- Holds a small video camera upright and facing forward in the nose of a racing drone.
- Heights in mm from the lower plate's top face, on which the part stands; widths about the centreline.
- From 0 to 2.5 it passes through a slot in the main plate, 1.8 wide and 20.2 long between its round ends. It is lowered in from above, and a bead of silicone then takes up the slot's play; the bead peels off for repair. Over the middle 17, the lower plate and the front side of this slot are open.
- The top plate's underside is at 16.5. That plate is 1.5 thick, with a slot 1.8 wide and 5.4 long between its round ends.
- Camera: a square holder of 11, corners 1.5, centred at 9.5, comes through from behind. Its 15 x 13 circuit board stays at the back, and the camera is glued to the part.
- The camera weighs 2.3 g and pulls 0.1 N at most.
- It must come out for repair. 3,000 a year.

With 0.1 N to carry, the slots decide this part. They are 1.8 mm wide, so I use 1.5 mm phenolic laminate, routed flat. A folded bracket would need bends for no gain.

The foot is 20 mm wide and 2.5 mm high, so 1.5 mm at each end stands beyond the 17 mm opening. Above it the plate narrows to 16 mm. The shoulders stop at 16.3 mm, 0.2 mm under the top plate, so the roof can be screwed down without squeezing the part. A tab 4 mm wide rises into the upper slot and ends 0.2 mm below the roof's top face.

The window is 11.3 mm square, 0.3 mm larger than the camera's holder, with the same corner radius. The camera's circuit board is too big to pass and rests on the rear face; the glue keeps the camera from backing out. The sides beside the window are 2.35 mm wide, and the bar above it is 1.15 mm.

The part in FreeCAD (millimetres):

```python
"""Camera plate. Drawn lying; y is the height above the lower plate. Its ears stand on that plate, its shoulders under the top plate."""

import math

import FreeCAD as App
import Part
from FreeCAD import Vector

THICK, THIN = 2.5, 1.5
FOOT_H = 6
POST_H = 14
DECK = FOOT_H + THICK
ROOF_Z = DECK + POST_H
WINDOW_R = 1.5
CAMERA_Z = 15.5
TAB_W = 4
EAR_W = 20
CAMERA_PLATE_W = 16
SHOULDER_PLAY = 0.2
HOLDER_W = 11
HOLDER_PLAY = 0.3


def rounded(corners):
    """A face through corners (x, y, radius), anticlockwise."""
    points = [Vector(x, y, 0) for x, y, r in corners]
    arcs = []
    for i, (x, y, r) in enumerate(corners):
        p = points[i]
        u = (points[i - 1] - p).normalize()
        v = (points[(i + 1) % len(points)] - p).normalize()
        half_angle = u.getAngle(v) / 2
        t = r / math.tan(half_angle)
        middle = p + (u + v).normalize() * (r / math.sin(half_angle) - r)
        arcs.append((p + u * t, middle, p + v * t))
    edges = []
    for i, (start, middle, end) in enumerate(arcs):
        edges.append(Part.Arc(start, middle, end).toShape())
        edges.append(Part.LineSegment(end, arcs[(i + 1) % len(arcs)][0]).toShape())
    return Part.Face(Part.Wire(edges))


def symmetric(half):
    """A face from the corners of its +x half, from the foot up."""
    return rounded(half + [(-x, y, r) for x, y, r in reversed(half)])


shoulder, side = ROOF_Z - FOOT_H - SHOULDER_PLAY, CAMERA_PLATE_W / 2
half = [(EAR_W / 2, 0, 0.3), (EAR_W / 2, THICK, 0.3), (side, THICK + 2, 2), (side, shoulder, 0.5), (TAB_W / 2, shoulder, 0.8), (TAB_W / 2, shoulder + THIN, 0.3)]
plate = symmetric(half).extrude(Vector(0, 0, THIN))

w, y = (HOLDER_W + HOLDER_PLAY) / 2, CAMERA_Z - FOOT_H
window = symmetric([(w, y - w, WINDOW_R), (w, y + w, WINDOW_R)]).extrude(Vector(0, 0, THIN))

result = plate.cut(window)
Part.show(result)
```
